A hub motor's fixed shaft lies in a seat that is open downward, in the swing arm of a delivery robot. Your part closes the seat from below and stops the shaft from turning.

The shaft is 16 mm in diameter, with a flat 7 mm below its centre. The seat is 32 long; a shaft shoulder and a circlip stand 32.7 apart at its ends. The arm's milled underside is 6 below the shaft's centre. It has four M6 threads, 15 deep, 8 either side of the seat's middle along the shaft and 14 either side of the shaft across it. Screws are class 8.8, tightened to 9 N m.

The motor's peak torque is 18 N m, in both directions. Floor water reaches the part. Quantity: 6,000 a year.

The cap must press on the flat and nowhere else. With the flat at 7 and the arm's underside at 6, a plain flat plate leaves a 1 mm gap, so all the screw force reaches the shaft.

Four M6 at 9 N m give about 7.5 kN each, 30 kN in all. The flat is 7.7 wide, so the clamp resists about 30,000 x 1.29 = 39 N m before one edge unloads, against 18.

That force bends the plate between screws 28 apart. At 32 x 16 the stress is 15,000 x 12.1/(32 x 16²/6) = 133 MPa. A 10 mm plate would reach about 340, beyond the 235 of S235. So I take 16 mm S235, cut by laser to 32 x 44 with 4 mm corners, drilled 6.6 and zinc plated against water.

The model, in build123d:

```python
"""Axle cap. Its top face, on z = 0, presses on the shaft's flat, 7 below the shaft's centre; X runs along the shaft, from the seat's middle."""

from build123d import *

SIDES = (-1, 1)  # either side of the cap's middle
CLEAR = {3: 3.4, 4: 4.5, 5: 5.5, 6: 6.6, 8: 9}  # ISO 273 medium
ARM_T = 16
CAP_L = 44
CAP_T = 16
CAP_PITCH = 28
SEAT_L = 2 * ARM_T
DOWN = (0, 0, -1)


def drill(d, mouths, way, depth):
    """Holes in the piece that is being built."""
    add([Solid.make_cylinder(d / 2, depth, Plane(at, z_dir=way)) for at in mouths], mode=Mode.SUBTRACT)


def level(spots, z):
    return [(x, y, z) for x, y in spots]


CAP_SCREWS = [(s * ARM_T / 2, v * CAP_PITCH / 2) for s in SIDES for v in SIDES]

with BuildPart() as cap:
    with BuildSketch():
        RectangleRounded(SEAT_L, CAP_L, 4)
    extrude(amount=-CAP_T)
    drill(CLEAR[6], level(CAP_SCREWS, 0), DOWN, CAP_T)

result = cap.part
```
